Four tendon spools stand side by side on motor shafts, and their outer shaft ends need support. Design the piece that carries them.

Datum: midpoint of the line through the four shaft axes, x along the line, y away from the hand.

- Shafts at x ±10.25 and ±30.75 mm, each in a flanged ball bearing of 3 × 7 × 2 mm. The flange, 8.1 mm across and 0.5 thick, faces the spools.
- Two ledges at y −14, from x ±29.5 to ±35.5, can take load toward −y.
- Two posts of 6 mm at x ±19.5, y −10 end level with your inner face, with 1.6 mm pilot holes.
- A cover lies 1.9 mm beyond the posts' ends.
- Tensioning wheels of 9.5 mm radius turn behind the piece. A 1.5 mm key, held parallel to the shafts, must pass the piece's +y edge into holes in the wheels' outer faces, 7.4 mm from the axis.

Each shaft may pull toward −y with 167 N, all four at once. The piece also sets the motors in line during assembly. 160 a year.

With 1.9 mm under the cover, a flat plate is the natural form. It is 1.5 mm of 5052-H32 aluminium, cut by laser. The bearing seats are then drilled and reamed in one jig, because their spacing lines up the motors.

The plate is 71 mm long and stands on both ledges, so the tendons press it onto solid supports and its two screws only keep it upright. Their heads are countersunk to stay clear of the cover.

The upper edge stops 5.3 mm above the shafts, which leaves 4.2 mm of each wheel exposed to the key. Below the shafts the plate is 14 mm deep. At an inner bearing hole the bending moment is 4.0 N m, and the stress in the narrow strip above the hole is about 90 MPa, under half the alloy's yield of about 190 MPa.

CAD program (build123d, mm):

```python
"""Spool holder. Its bearings carry the outer ends of four spindles. It stands on two ledges, and the two screws keep it upright."""

from build123d import *

SERVO_L = 34
HORN_END = 9.5
SERVO_PITCH = 20.5
FLOOR_T = 4.5
SERVO_X = [(k - 1.5) * SERVO_PITCH for k in range(4)]
HORN_Z = FLOOR_T + SERVO_L - HORN_END
POST_X = 19.5
POST_Z = 19
LEDGE_Z = 15
SPOOL_BEARING = (3, 7, 2)
HOLDER_T, HOLDER_HALF, HOLDER_EDGE, HOLDER_R, HOLDER_HOLE, HOLDER_HEAD = 1.5, 35.5, 5.3, 1, 2.2, 3.8
SPREAD_EDGE = 0.2
LARGE = (4, 8, 3)  # a bearing that this piece doesn't hold: bore, outside, width
SPREAD_BEARING = (4, 10, 3)  # another that it doesn't hold
SPINDLE_SEAT, HOLDER_SEAT, LARGE_SEAT, SPREAD_SEAT = (d + 0.02 for d in (*SPOOL_BEARING[:2], LARGE[1], SPREAD_BEARING[1]))  # with play for adhesive; this piece uses only HOLDER_SEAT
SIDES = (1, -1)


def holder_outline():
    return [(HOLDER_HALF, HOLDER_EDGE), (-HOLDER_HALF, HOLDER_EDGE), (-HOLDER_HALF, LEDGE_Z - HORN_Z), (HOLDER_HALF, LEDGE_Z - HORN_Z)]


with BuildPart() as holder:
    with BuildSketch() as outline:
        Polygon(*holder_outline(), align=None)
        fillet(outline.vertices(), HOLDER_R)
    extrude(amount=HOLDER_T)
    with Locations(*[Pos(x, 0) * Rot(180, 0, 0) for x in SERVO_X]):
        CounterSinkHole(HOLDER_SEAT / 2, HOLDER_SEAT / 2 + SPREAD_EDGE, counter_sink_angle=90)
    with Locations(*[(s * POST_X, POST_Z - HORN_Z, HOLDER_T) for s in SIDES]):
        CounterSinkHole(HOLDER_HOLE / 2, HOLDER_HEAD / 2, counter_sink_angle=90)

result = holder.part
```
